- Job: hide the screws on the outer side of an exoskeleton's ankle joint, and keep dirt out of them.
- The surface to cover is flat: a 72 mm disc round the ankle axis, with an arm 38 mm wide running back from it. The arm starts to curve away 54 mm behind the axis.
- Four M6 countersunk screws lie flush, 10 mm from the axis.
- Four M3 threads, 8 mm deep, lie 30 mm from the axis: ahead, behind, above and below.
- Loads: scuffs from furniture and wheelchairs, nothing structural.
- It comes off when the joint is serviced. Wiped with disinfectant.
- 100 a year.

The screws underneath are flush, so a flat plate closes the joint. Laser-cut aluminium 5052-H32 does this without tooling, and anodising suits the wiping. At 1.5 mm it resists scuffs and barely widens the ankle.

The outline follows the surface below: a 72 mm disc and a 38 mm strip, blended with 11 mm radii. The strip ends 54 mm behind the axis, where the arm begins to curve. Any longer, and its end would stand off the metal and catch.

Four 3.4 mm holes take M3 × 8 button screws, which put 6.5 mm into the threads. The outline is symmetrical above and below the axis, so the plate fits either ankle.

CAD program (CadQuery, mm):

```python
"""Yoke cover."""

import cadquery as cq

CLEARANCE = {3: 3.4, 4: 4.5, 5: 5.5, 6: 6.6, 8: 9, 10: 11}
YOKE_HALF = 19
YOKE_DISC_D = 72
YOKE_SCREW_R = 30

part = (
    cq.Workplane("XZ")
    .circle(YOKE_DISC_D / 2)
    .extrude(0.75, both=True)
    .union(
        cq.Workplane("XZ")
        .moveTo(-54 / 2, 0)
        .rect(54, 2 * YOKE_HALF)
        .extrude(0.75, both=True)
    )
)

# the inside corners between disc and tab, rounded for the cutter
part = (
    part.edges("|Y")
    .edges(cq.selectors.BoxSelector((-40, -1, -25), (-20, 1, 25)))
    .fillet(11)
)

part = (
    part.faces(">Y")
    .workplane(origin=(0, 0, 0))
    .polarArray(YOKE_SCREW_R, 0, 360, 4)
    .hole(CLEARANCE[3])
)

result = part
```
